One end of a 50 mm timing belt lies with its teeth in a slider, and this part presses on the belt's back and ties the slider to a plate outside the guide. Take x along the belt from the slider's middle, y from the guide's centre and z across the belt. The slider is 100 mm long and 51 mm wide, from y 18 to 30.92, with M4 threads in both edges at x −37 and 3, y 23.5. The belt's back adds 2 mm. The plate's face is at y 50, with two M6 lock screws at x ±25; an M5 tension screw pushes on the +x end at y 47. All of it passes a mouth 59 mm high. Oiling needles must pass at x 31 to 45, z ±27. The pull reaches 3,280 N. Quantity: 300 a year.

To keep the teeth seated, the gap over the belt has to match its back. A channel 51.1 mm wide, with its floor at y 32.92, leaves exactly 2 mm between clamp and slider.

Two cheeks, 2.95 mm thick, reach down beside the slider and take four countersunk M4 screws. Each carries 3,280 / 4 = 820 N. The block is 57 mm high, 1 mm clear of the mouth at each side. Above the belt, 17 mm of solid metal holds the M6 threads and gives the tension screw a face to push on.

Beyond x 20 the sides are cut back to z ±24.5, which opens the way for the oiling needles. The part is milled from 7075, for the thin cheeks and the threads.

CAD program (CadQuery, mm):

```python
"""Belt clamp. Lies on the belt's back and is screwed to the slider by its cheeks, which stop short of the oil holes; the tension screw pushes its +x end."""

import cadquery as cq

CLEAR = {3: 3.4, 4: 4.5, 5: 5.5, 6: 6.6, 8: 9, 10: 11, 12: 13.5}
BELT_W = 50
BELT_BACK = 2
PULLEY_D = 61.84
BODY_H = 57
NECK_BACK = 50
SLIDER_W = BELT_W + 1
SLIDER_L = 100
SLIDER_FLOOR = 18
CHEEK_L, CHEEK_NOTCH, CHEEK_R, CHEEK_SCREWS, CHEEK_Y = 70, 24.5, 4.5, (-37, 3), 23.5
LOCK_X = 25

BELT_Y = PULLEY_D / 2 + BELT_BACK
CHEEK_GAP = SLIDER_W + 0.1

floor = cq.Workplane("XY", origin=(0, SLIDER_FLOOR, 0))
part = floor.box(SLIDER_L, NECK_BACK - SLIDER_FLOOR, BODY_H, centered=(True, False, True)).cut(
    floor.box(SLIDER_L, BELT_Y - SLIDER_FLOOR, CHEEK_GAP, centered=(True, False, True))
)

for side in (-1, 1):
    notch = (
        cq.Workplane("XY", origin=(CHEEK_L - SLIDER_L / 2, SLIDER_FLOOR - 0.5, side * (CHEEK_NOTCH + 6)))
        .box(SLIDER_L + 10 - CHEEK_L, NECK_BACK - SLIDER_FLOOR + 0.5, 12, centered=(False, False, True))
        .edges("|Y")
        .fillet(CHEEK_R)
    )
    part = part.cut(notch)

part = (
    part.copyWorkplane(cq.Workplane("ZX", origin=(0, NECK_BACK, 0)))
    .pushPoints([(0, -LOCK_X), (0, LOCK_X)])
    .hole(6)
)

for side in (-1, 1):
    cheek = cq.Plane(origin=(0, CHEEK_Y, side * BODY_H / 2), xDir=(1, 0, 0), normal=(0, 0, side))
    part = (
        part.copyWorkplane(cq.Workplane(cheek))
        .pushPoints([(x, 0) for x in CHEEK_SCREWS])
        .cskHole(CLEAR[4], 9, 90, depth=(BODY_H - SLIDER_W) / 2)
    )

result = part
```
